The outer right wing panel of a target drone has a spar, a foam core and two skins. This is the upper skin.

Datum: the panel root's trailing edge.
- Chord 375 mm from the root to 100 mm out, then tapering to 246 mm at 705 mm. The tip's trailing edge lies 92 mm further forward.
- Cambered section, 15% thick at the root and 13.5% at the tip.
- It meets the lower skin at the leading and trailing edges.
- It is bonded to a root block over the first 14 mm, foam from 15 to 519 mm, a rib from 520 to 526 mm, and a tip plug over the last 12 mm.
- Average air load about 2.3 kPa at 4 g.
- Hard landings, rain and occasional petrol splashes.
- 200 a year.

The skin gives the wing its shape and must survive knocks; the foam and spar behind it do most of the carrying as far as the rib. From there to the tip plug, 167 mm, the panel is hollow and the two skins carry the air load alone, at less than 2 MPa in bending. Polycarbonate is tough enough to take a blow without shattering. Petrol attacks it, so it gets a fuel-proof barrier coat under the paint. Where a knock scrapes through that coat, petrol can crack the skin, so scrapes are sealed again before the next fuelling.

It is vacuum-formed from 2 mm sheet, which draws down to about 1.65 mm. Splitting the section at the leading and trailing edges leaves an open, shallow shape that lifts off its tool.

The surface runs straight between three sections, at 0, 100 and 705 mm, so the tool is simple to machine and the foam can match it. The trailing edge is rounded down to the seam. Each skin stops 0.08 mm from the joint plane to leave room for glue. There are no openings, since nothing inside this panel needs access.

The part in CadQuery (millimetres):

```python
"""Right upper skin."""

import math
import cadquery as cq

SEAM = 0.08
CHORD = 375
PANEL_SPAN = 705
PANEL_ROWS = ((0, CHORD, 0, 0.15), (100, CHORD, 0, 0.15), (PANEL_SPAN, 246, 92, 0.135))  # span, chord, trailing edge, thickness over chord
PANEL_SKIN = 1.65
PANEL_CAMBER = 0.02


def sin(degrees):
    return math.sin(math.radians(degrees))


def cos(degrees):
    return math.cos(math.radians(degrees))


def steps(first, last, count):
    return [first + (last - first) * k / count for k in range(count + 1)]


def foil_point(row, side, turn, inset=0):
    """y and z of a NACA four-digit section, turn degrees (0 to 90) back from its nose, with the skin laid round it."""
    _, chord, back, thick = row
    length, depth = chord - 2 * PANEL_SKIN, chord * thick - 2 * PANEL_SKIN

    def core(turn):
        u = 1 - cos(turn)
        half = 5 * depth * (0.2969 * u ** 0.5 - 0.126 * u - 0.3516 * u ** 2 + 0.2843 * u ** 3 - 0.1036 * u ** 4)
        camber = (0.8 * u - u * u) / 0.16 if u < 0.4 else (0.2 + 0.8 * u - u * u) / 0.36
        return back + PANEL_SKIN + length * (1 - u), PANEL_CAMBER * length * camber + side * math.copysign(1, turn) * half

    (y, z), (y0, z0), (y1, z1) = core(turn), core(turn - 0.01), core(turn + 0.01)
    out = (PANEL_SKIN - inset) / math.hypot(y1 - y0, z1 - z0) * side
    return y + (z1 - z0) * out, z - (y1 - y0) * out


def foil_side(row, side, inset=0, lift=0):
    return [(y, z + side * lift) for y, z in (foil_point(row, side, turn, inset) for turn in steps(0, 90, 20))]


def skin_faces(row, side):
    """The outside and the inside of the upper or lower skin, from the seam at its nose."""
    return [[(points[0][0], side * SEAM), *points[1:]] for points in (foil_side(row, side, inset, SEAM) for inset in (0, PANEL_SKIN))]


def skin_section(row, side):
    outer, inner = skin_faces(row, side)
    rear, front = inner[:4:-1], inner[5::-1]
    edge = (row[2], side * SEAM)
    round_off = (row[2] + PANEL_SKIN * (1 - cos(45)), side * (SEAM + PANEL_SKIN * sin(45)))
    return (
        cq.Workplane("YZ", origin=(row[0], 0, 0))
        .spline(outer, parameters=list(range(len(outer))))
        .threePointArc(round_off, edge)
        .lineTo(*inner[-1])
        .spline(rear, parameters=list(range(len(rear))))
        .spline(front, parameters=list(range(len(front))))
        .close()
        .val()
    )


def tapered_skin(side, rows):
    skin = cq.Solid.makeLoft([skin_section(row, side) for row in rows], True)
    return cq.Workplane(obj=skin).clean()


def make_right_upper_skin():
    return tapered_skin(1, PANEL_ROWS)


result = make_right_upper_skin()
```
